Behind the hinged lid of a fluorescence reader there is a gap between a mounting plate and the roof. Close it, so that room light and fingers don't reach the electronics behind.

x is measured from the middle, y from the product's front, z from the mounting plate's top face (mm).
- Fixing: M3 threads in the plate at (±45, 178); the plate ends at y 185.
- The lid's round back turns up to y 166.
- At each side a hinge arm's tail, between x 67 and 71.5, sweeps back as far as y 177.
- The roof's underside is at z 51 or higher; it must not be touched.
- A top plate starts at y 178, with its underside at z 32.5.
- The side walls of the electronics also start at y 178, with their insides at x ±72.
- No load beyond a finger's touch. Stray reflections should be low.
- Quantity: 1,000 a year.

With almost no load, an angle of 1 mm galvanised sheet is enough: one laser-cut blank and one bend. Black paint keeps reflections down.

The upright stands at y 170. That leaves 4 mm to the turning lid in front and 7 mm to the top plate behind. It is 49 mm high, so it covers nearly the whole gap and stays 2 mm under the roof.

The foot runs back 14 mm to y 184, just inside the mounting plate's edge, with two 3.4 mm holes over the threads at y 178. It points backwards because the threads lie behind the upright.

The width of 130 mm comes from the hinge arms. Their tails start at x 67, and the baffle ends at 65, so 2 mm remain on each side. Some light can still pass round the ends there, above all with the lid open, when the tails have swung away. The side walls' front edges lie 7 mm further out than the baffle and 7 mm behind it, so a slot of 9.9 mm stays open at each end: too narrow for a 12 mm test finger, but not for light.

So the baffle as drawn doesn't keep room light out. Each end of the upright needs a wing, bent back to y 184 and no higher than z 31, so that it passes under the top plate. A strip of black foam, 8 mm thick, on the wing's outside from y 178 to 184 then fills the 7 mm to the side wall, behind the reach of the tails. That takes two more bends.

The model, in build123d:

```python
"""Light baffle. Closes the electronics behind the hinge.

Here y starts at the upright's front face, 170 behind the product's front.
"""

import math
from build123d import *

THIN = 1
BAFFLE_Y = 170
BAFFLE_SCREWS = [(-45, 178), (45, 178)]
LOW = (Align.CENTER, Align.CENTER, Align.MIN)
CUT, TRIM = Mode.SUBTRACT, Mode.INTERSECT


def tan(degrees):
    return math.tan(math.radians(degrees))


def block(x0, x1, y0, y1, z0, z1, mode=Mode.ADD):
    with Locations(((x0 + x1) / 2, (y0 + y1) / 2, (z0 + z1) / 2)):
        Box(abs(x1 - x0), abs(y1 - y0), abs(z1 - z0), mode=mode)


def rect(x0, x1, y0, y1, radius=0, mode=Mode.ADD):
    with Locations(((x0 + x1) / 2, (y0 + y1) / 2)):
        if radius:
            RectangleRounded(abs(x1 - x0), abs(y1 - y0), radius, mode=mode)
        else:
            Rectangle(abs(x1 - x0), abs(y1 - y0), mode=mode)


def pegs(spots, d, start, end, draft=0, plane=Plane.XY, mode=Mode.ADD):
    """Round bosses or holes, d across at start, that narrow toward end."""
    tip = d / 2 - abs(end - start) * tan(draft)
    way = plane.z_dir * math.copysign(1, end - start)
    with Locations(*[Plane(plane.from_local_coords((*spot, start)), plane.x_dir, way).location for spot in spots]):
        if draft:
            Cone(d / 2, tip, abs(end - start), align=LOW, mode=mode)
        else:
            Cylinder(d / 2, abs(end - start), align=LOW, mode=mode)


ALONG_X = Plane.YZ  # spots are (y, z), depths are x
FRONT = Plane.XZ  # spots are (x, z), depths are -y


def flange(side, half, height, start, end, t, plane=FRONT):
    """A flange that rises at side * half, from start to end along the plane's normal."""
    with BuildSketch(plane.offset(start), mode=Mode.PRIVATE) as profile:
        rect(side * (half - 8 * t), side * half, 0, height + 8 * t, 2 * t)
        rect(side * (half - 8 * t), side * (half - t), t, height + 8 * t, t, CUT)
        rect(side * (half - 2 * t), side * half, 0, height, mode=TRIM)
    extrude(profile.sketch, amount=end - start)


with BuildPart() as baffle:
    block(-65, 65, 2 * THIN, 14, 0, THIN)
    flange(-1, 0, 49, -65, 65, THIN, ALONG_X)
    pegs([(x, y - BAFFLE_Y) for x, y in BAFFLE_SCREWS], 3.4, 0, THIN, mode=CUT)

result = baffle.part
```
